A plush companion toy needs the front half of its furry skin, 20,000 a year. Measure from the table under the body's centre, with z up and the face toward -y.

The panel meets two back panels in the plane y = 2, where the body is 114 mm wide at z = 47.5 and 102.5 mm high. Below, it ends at z = 2, and a belly panel, an ellipse of 61 x 72 mm centred at y = 4.5, meets it at z = 3. Two eyes, 28.5 mm across, seat at x = ±18.5, y = -40, z = 53.5, facing 21 degrees outward and 7 upward. Each sends a 7 mm post and a 3 mm stud through the cloth and is pulled with 90 N. Four legs are sewn on at the sides and pulled with 70 N each. No seam may show from the front.

White polyester pile on knit stretches over a double curve, so I shape the whole face in one piece over a form. Darts would leave seams in view. The pile lies along the nap and lofts to about 3 mm with the knit.

At the crown seam and the belly the pile is sheared to 1 mm and the edge turned in. A full-thickness fold would make a ridge there. The allowance is 6 mm wide at the crown, and the outer edge there is rounded by 1.2 mm so that the fur of both panels closes over the stitches.

The eyes sit well below the round of the face, so the form has two hollows. In the finished fur each is 29.7 mm across, which leaves 0.6 mm round the eye, and its mouth is blended with a 5 mm radius. I cut no holes for posts or studs: a cut loop would run under the 90 N pull, so an awl parts the loops instead.

CAD program (build123d, mm):

```python
"""Face panel."""

import functools
import math
from build123d import *

UP = (Align.CENTER, Align.CENTER, Align.MIN)
FAR = 200
RIGHT, LEFT = 1, -1  # as seen from the front
SIDES = (RIGHT, LEFT)
FUR = 3  # knit and pile: the 10 mm hairs lie along the nap and loft to this, and the stuffed shapes are smaller by it; single hairs are not drawn
SEAM_ALLOWANCE, HEM, SEAM_R = 6, 1, 1.2  # at each seam the pile is sheared down to HEM, and the panel is turned in and stitched to its neighbour
BODY_W, BODY_H = 114, 102.5
WAIST_Z = 47.5  # height of the widest line
SAG = 10  # the belly's curve would close so far under the table
DEEP = 1.02  # depth over width of each level
RUMP = 5  # the lower back is fuller by twice this
FACE_SEAM_Y = 2  # a second seam runs from it down the middle of the back
EYE_D, EYE_Z = 28.5, 53.5
EYE_SPLAY, EYE_TILT = 21, 7  # each looks outward and upward by these angles
EYE_SEAT = (18.5, -40)  # x and y of the seat's centre, deep in the pile
SOCKET_GAP, SOCKET_BLEND = 0.6, 5
BELLY_Y = 4.5  # y of the centre that the belly panel and OPENING share
BELLY_W = 61
BELLY_L = 72
OPENING = (48, 58, 19)  # what the panels' allowance leaves open: width, length, corner
FLAP_T = 2


def semi_height(above, inset=0.0):
    return (BODY_H - WAIST_Z if above else WAIST_Z + SAG) - inset


def level(z, inset=0.0):
    """The body's outline at height z, so far inside the fur: half width, half depth, y of its centre."""
    wide, high = BODY_W / 2 - inset, semi_height(z > WAIST_Z, inset)
    half = wide * math.sqrt(1 - ((z - WAIST_Z) / high) ** 2)
    slope, rump_slope = DEEP * (WAIST_Z - z) * (wide / high) ** 2 / half, -6 * RUMP * (1 - z / BODY_H) ** 2 / BODY_H
    rump = RUMP * (1 - z / BODY_H) ** 3 + inset * (math.hypot(1, slope) - math.hypot(1, slope + rump_slope)) / 2  # keeps the wall even down the back
    return half, half * DEEP + rump, rump


SIDE_SEAM, BELLY_SEAM = Plane.XZ.offset(-FACE_SEAM_Y), Plane.XY.offset(FLAP_T)
SEAMS = {  # the planes that bound each panel, looking into it
    "face": (SIDE_SEAM, BELLY_SEAM),
    "back": (-SIDE_SEAM, Plane.YZ, BELLY_SEAM),  # the right one
}


def eye_plane(side):
    """An eye's seat: z looks out, y is up."""
    return Plane(Pos(side * EYE_SEAT[0], EYE_SEAT[1], EYE_Z) * Rot(0, 0, side * EYE_SPLAY) * Rot(90 - EYE_TILT, 0, 0))


def block(x, y, z):
    """The room between two limits on each axis."""
    with BuildPart() as room:
        with Locations(tuple(sum(limits) / 2 for limits in (x, y, z))):
            Box(*(high - low for low, high in (x, y, z)))
    return room.part


@functools.cache
def plain_body(inset=0.0):
    """The stuffed body, so far inside the fur; it runs on a little below the belly."""
    with BuildPart() as body:
        for angle in (*range(-70, 81, 10), 85, 89):
            z = WAIST_Z + semi_height(angle > 0, inset) * math.sin(math.radians(angle))
            half, depth, y = level(z, inset)
            with BuildSketch(Plane.XY.offset(z)), Locations((0, y)):
                Ellipse(half, depth)
        loft()
    return body.part


@functools.cache
def body_form(inset=0.0):
    """The body with the two hollows that the eyes draw into it."""
    with BuildPart() as socket:
        Cylinder(EYE_D / 2 + SOCKET_GAP + inset, EYE_D, align=UP)
        fillet(socket.edges().group_by(Axis.Z)[0], SOCKET_GAP + inset)
    with BuildPart() as body:
        add(plain_body(inset))
        for side in SIDES:
            add(eye_plane(side).offset(-inset).location * Rot(0, 0, 90 - 90 * side) * socket.part, mode=Mode.SUBTRACT)
            fillet(body.edges(Select.NEW).filter_by(GeomType.BSPLINE), SOCKET_BLEND - inset)
    return body.part


@functools.cache
def within_allowances():
    """What the upright seams' allowances leave open: they run out above the belly panel."""
    with BuildPart() as room:
        add(plain_body(FUR + SEAM_ALLOWANCE))
        add(block((-BELLY_W / 2, BELLY_W / 2), (BELLY_Y - BELLY_L / 2, BELLY_Y + BELLY_L / 2), (-FAR / 2, WAIST_Z / 2)))
    return room.part


def seam_opening(seam):
    """The inner edge of a body seam's allowance, in the seam's plane."""
    upright = seam.to_local_coords(section(within_allowances(), seam, mode=Mode.PRIVATE))
    with BuildSketch() as opening:
        if seam is BELLY_SEAM:
            with Locations((0, BELLY_Y)):
                RectangleRounded(*OPENING)
        else:
            add(upright)
    return opening.sketch


def tuck(seam, opening, behind=FAR):
    """The room that an allowance takes before its seam's plane and what lies behind that, all but the opening."""
    with BuildPart() as fold:
        with BuildSketch(seam.offset(HEM)):
            Rectangle(2 * FAR, 2 * FAR)
            add(opening, mode=Mode.SUBTRACT)
        extrude(amount=-HEM - behind)
    return fold.part


def panel_form(panel):
    """What a body panel wraps: the room inside its fur and its allowances."""
    with BuildPart() as form:
        add(body_form(FUR))
        for seam in SEAMS[panel]:
            add(tuck(seam, seam_opening(seam)), mode=Mode.SUBTRACT)
    return form.part


@functools.cache
def make_body_panel(name):
    with BuildPart() as panel:
        add(body_form())
        for seam in SEAMS[name]:
            split(bisect_by=seam)
        fillet([edge for seam in SEAMS[name] if seam is not BELLY_SEAM for edge in panel.edges().filter_by(seam) if edge.geom_type != GeomType.LINE], SEAM_R)
        add(panel_form(name), mode=Mode.SUBTRACT)
    return panel.part


result = make_body_panel('face')
```
